Where a chain-driven crossbeam meets the rear of a press die, the height of contact matters. If the push acts above the line of the chain's pins, the chain's joints open and it can buckle.

Needed: a contact piece for the beam's front face, one in line with each chain.
- The front face is 63.5 mm high, with the pins' line at mid-height.
- All contact must lie at least 5 mm below that line and not below the beam.
- The rest of the beam's face must stay 15 mm or more away from the die.
- Force: up to 28 kN on one piece.
- Die faces are rough-machined steel or cast iron; the beam is structural steel.
- 10 a year.

Only the lower half of the beam's face may push, so the pad is a plain block 25.4 mm high, set flush with the beam's underside. Contact then lies between 6.4 and 31.8 mm below the pins' line, and the thrust keeps the chain's joints shut.

It stands 19 mm proud, which keeps the die off the rest of the beam.

At 101.6 mm long the contact pressure is 28,000 / (25.4 × 101.6) = 11 MPa, or 22 where a narrow die covers only half the pad, too little to mark a cast die. S355 welds well to the beam, but the beam is a solid bar, 101.6 mm deep behind its face, and chills the seam: preheat it to about 100 °C and weld with a low-hydrogen process, or it can crack beside the weld.

Both section sizes are stock inch bar, so each pad is one saw cut with no holes or machining.

The model, in CadQuery:

```python
"""Push pad.

X is the push direction, Y points up and Z runs along the beam. The origin is the block's centre, 19.05 below the pins' line.
"""

import cadquery as cq

T19 = 19.05
RAIL_W = 101.6
PUSH_FACE_H = 25.4

result = cq.Workplane("XY").box(T19, PUSH_FACE_H, RAIL_W)
```
